The drive sprocket of a tracked crawler is carried by a flat steel plate, 12 mm thick, that reaches back from the end of the track beam. The plate alone is too weak in bending, and a pair of ribs shall stiffen it.

Sizes from the sprocket's axis, forward along the plate:
- The beam ends at 150 mm; from there to 275 mm the plate is welded to it.
- The plate is 184 mm wide near the axis, 121 mm at 150 and 64 mm at 275.
- A housing with a 170 mm flange is screwed on around the axis, with M10 screws on a 150 mm circle that come through the plate.
- The belt pulls forward with 10.5 kN, 79 mm outboard of the plate's middle.
- The inboard face is free for the ribs.

Mud and splashing water. Four per crawler, 240 a year.

The pull bends the plate with 10.5 kN x 79 mm = 830 Nm. Where it leaves the beam, 121 x 12 mm of plate alone would see 287 MPa, too close to yield for a load that comes and goes. Thicker plate adds weight everywhere for one weak place.

Two upright ribs turn the plate into a channel. Each is 8 mm S355, laser-cut, 270 mm long and 50 mm deep over the stretch around the beam's end. The section's modulus rises from 2,900 to about 15,000 mm³. The channel's neutral axis lies 11 mm inboard of the plate's middle, so the pull now bends it with 10.5 kN x 90 mm = 945 Nm, and the bending stress falls to 63 MPa.

Toward the axis the depth runs down to 10 mm, because there the housing's flange stiffens the plate. Toward the front it ends at 6 mm, where the beam has taken over. The lower corners are rounded to 40 mm, so no notch sits in the stretched edge. Set along the plate's tapering edges, the ribs stay outside the housing's screws.

The model, in FreeCAD:

```python
"""Motor rib. Two of these make a channel of the sprocket's plate, deepest where it leaves the beam.

x runs forward along the rib from its rear end, which lies 5 mm ahead of the sprocket's axis.
z = 0 is the plate's inboard face, and the rib stands inboard from it, toward -z.
"""

import FreeCAD as App
import Part
from FreeCAD import Vector

PLATE = 8
MOUNT_RIB_H = 50

corners = [(0, 0), (0, -10), (110, -MOUNT_RIB_H), (185, -MOUNT_RIB_H), (270, -6), (270, 0)]
points = [Vector(x, -PLATE / 2, z) for x, z in corners]
web = Part.Face(Part.makePolygon(points + points[:1])).extrude(Vector(0, PLATE, 0))

# the two deepest corners, rounded across the rib's thickness
deepest = [
    e for e in web.Edges
    if abs(e.CenterOfMass.y) < 0.01 and abs(e.CenterOfMass.z + MOUNT_RIB_H) < 0.01
]
web = web.makeFillet(40, deepest)

result = web
Part.show(result)
```
